Friction where the piston drives the fingers costs our gripper grip, so we want a rolling contact there. The piece turns on a hardened 4.00 mm pin and works in a finger's open fork, 7.00 mm wide, with hardened flanks 2.9 mm thick.

Two of them sit side by side on the pin in a clevis 7 mm wide, and they turn opposite ways. Each moves 0.6 mm along its fork per stroke, at 180 cycles a minute, greased. The force on a flank is 178 N, or 356 N when one finger takes the whole thrust. Play at this point shows up at the fingertips. Yearly need: 4,000.

Line contact on a flat flank decides the material. With 178 N over 2.9 mm the pressure is about 800 MPa, and with 356 N about 1,140 MPa. That calls for 100Cr6, turned from bar, hardened through and ground outside, inside and on both faces.

The outside is 6.97 mm. The 0.03 mm of play in the fork lets the roller touch one flank at a time and roll, yet keeps lost motion at the fingertips small. The bore is 4.03 mm, with the same play on the pin, and bears about 15 MPa, or 30 MPa at worst.

At 3.4 mm wide, two rollers leave 0.2 mm free in the clevis, so they can turn against each other without binding. Edges are broken by only 0.2 mm, which keeps 3.0 mm of straight length, enough to cover the flank.

The part in build123d (millimetres):

```python
"""Roller."""

from build123d import *

FORK_W = 7
CLEVIS_W = 7
DRIVE_PIN_D = 4
ROLLER_D, ROLLER_BORE_D = FORK_W - 0.03, DRIVE_PIN_D + 0.03  # one for each fork, as the two turn opposite ways
ROLLER_W, ROLLER_EDGE = CLEVIS_W / 2 - 0.1, 0.2

with BuildPart() as roller:
    with BuildSketch():
        Circle(ROLLER_D / 2)
        Circle(ROLLER_BORE_D / 2, mode=Mode.SUBTRACT)
    extrude(amount=ROLLER_W)
    chamfer(roller.edges().filter_by(GeomType.CIRCLE), ROLLER_EDGE)

result = roller.part
```
